An outrunner motor on a drone needs a fixed core that holds its stator and bearings; 180 are needed a year. Heights are from the mount's flat face. The mount has a 24.1 mm centring bore, four 4.5 mm holes on a 36 mm circle for screws from below, and a 14 x 5 mm slot for three leads, centred 28.5 mm from the axis, midway between two of the holes and with its long side square to the radius. The stator is 78 mm across with a 54 mm bore, and its iron lies from 11 to 19 mm up. Its coils begin 30 mm from the axis and hang 2 mm lower than the iron. Two 6801 bearings (12 x 21 x 5) reach from 1 mm below the face to 19 mm above it. Above the stator's bore, outside a 15 mm boss, the bell turns from 21 mm up. Propeller thrust pulls the shaft up with 75 N, and the peak torque is 2.4 N m. Rain and cooling air pass through.

Stator and bearings must share one axis, so both seats are turned on one piece. I use 7075 because the walls are thin: 1.5 mm round the bearings and 1.3 mm inside the stator.

The bearings go in from below into a 21.02 mm bore, a sliding fit for retaining compound, up to a 1 mm lip. That lip takes the thrust: 75 N over a shear area of π × 21 × 1 = 66 mm² is about 1 MPa. The stator is bonded on a 53.96 mm seat and rests on a 57 mm ledge. The flange below stops 3 mm under the iron, so the coils clear it by 1 mm.

A 24 mm spigot, 1 mm deep, centres the base in its mount. Torque puts 2.4 / (4 × 0.018) = 33 N on each M4 screw. The threads sit in four spokes 7 mm wide and 6 mm deep. The web between them is milled away for weight and air, and a notch in the rim lets the leads up. The mount's face closes the four pockets from below, and a whole 1.2 mm skirt would close them outside: the three without the notch would hold water up to 6 mm deep, and air could leave only by the notch. So each of these three has an opening through the skirt, 32 mm wide and 6 mm high from the mount's face. The arm leans the motor 6.5° toward the leads, and at that width the openings reach the low corners of the two side pockets. In the pocket opposite the leads, 15 × tan 6.5° = 1.7 mm of water can stay by the bearings, no more than clings to a level plate.

The part in build123d (millimetres):

```python
"""Motor base. Z is the motor's axis, and the mount's flat face lies at z = 11."""

import math
from build123d import *

POD_TOP = 11
PHASE_X, PHASE_SLOT = -28.5, (14, 5)
BASE_D, BASE_TOP, BASE_PILOT = 62, 19, 24
BASE_BOLT_R, BASE_WEB, BASE_SPOKE, BASE_RIM, BASE_SKIRT, BASE_DRAIN = 18, 17, 7, 25.7, 1.2, 32
STATOR_BORE = 54
STATOR_Z = 22
STATOR_H = 8
STATOR_LEDGE = 57
BEARING_D = 21
BEARING_W = 5
BEARING_SEAT = BEARING_D + 0.02
BEARING_Z, SPACER_L, LIP_D = POD_TOP - 1, 10, 19
BEARING_TOP = BEARING_Z + 2 * BEARING_W + SPACER_L
GLUE_PLAY = 0.04


def polar(r, angle):
    return r * math.cos(math.radians(angle)), r * math.sin(math.radians(angle))


def around(r, count, start=0):
    return [polar(r, start + 360 * k / count) for k in range(count)]


def half_section(*points):
    """The section of a round piece, as (radius, height), to revolve about Z."""
    with BuildSketch(Plane.XZ) as section:
        with BuildLine():
            Polyline(*points, close=True)
        make_face()
    return section.sketch


def rounded_off(sketch, r):
    """Pockets as a cutter of radius r leaves them."""
    with BuildSketch() as pockets:
        for face in sketch.faces():
            if face.area > 8 * r * r:
                add(offset(offset(face, -r, mode=Mode.PRIVATE), r, mode=Mode.PRIVATE))
    return pockets.sketch


BASE_HOLES = around(BASE_BOLT_R, 4, 45)


def base_windows():
    with BuildSketch() as windows:
        Circle(BASE_D / 2 - BASE_SKIRT)
        Circle(BASE_PILOT / 2, mode=Mode.SUBTRACT)
        for angle in (45, -45):
            Rectangle(BASE_D, BASE_SPOKE, rotation=angle, mode=Mode.SUBTRACT)
    return rounded_off(windows.sketch, 3.2)


seat, core_top = (STATOR_BORE - GLUE_PLAY) / 2, STATOR_Z + STATOR_H
with BuildPart() as base:
    revolve(half_section((BEARING_SEAT / 2, BEARING_Z + 0.3), (BEARING_SEAT / 2 + 0.3, BEARING_Z), (BASE_PILOT / 2, BEARING_Z), (BASE_PILOT / 2, POD_TOP), (BASE_D / 2, POD_TOP),
                         (BASE_D / 2, BASE_TOP), (STATOR_LEDGE / 2, BASE_TOP), (STATOR_LEDGE / 2, STATOR_Z), (seat, STATOR_Z), (seat, core_top + 0.5),
                         (seat - 0.5, core_top + 1), (LIP_D / 2, core_top + 1), (LIP_D / 2, BEARING_TOP), (BEARING_SEAT / 2, BEARING_TOP)), Axis.Z)
    with BuildSketch(Plane.XY.offset(BASE_WEB)):
        Circle(BASE_RIM)
        Circle(BASE_PILOT / 2, mode=Mode.SUBTRACT)
    extrude(amount=core_top, mode=Mode.SUBTRACT)
    extrude(base_windows(), amount=BASE_TOP - BASE_SKIRT, both=True, mode=Mode.SUBTRACT)
    with BuildSketch():  # rain and air leave the other three pockets here, through the skirt
        for angle in (0, 90, -90):
            with Locations(polar(BASE_D / 2, angle)):
                Rectangle(16, BASE_DRAIN, rotation=angle)
    extrude(amount=BASE_WEB, mode=Mode.SUBTRACT)
    with BuildSketch():  # the phase leads come up here
        with Locations((PHASE_X + 1, 0)):
            RectangleRounded(10, PHASE_SLOT[0] + 2, 3.2, align=(Align.MAX, Align.CENTER))
    extrude(amount=core_top, mode=Mode.SUBTRACT)
    with Locations(*BASE_HOLES):
        Hole(4 / 2)

result = base.part
```
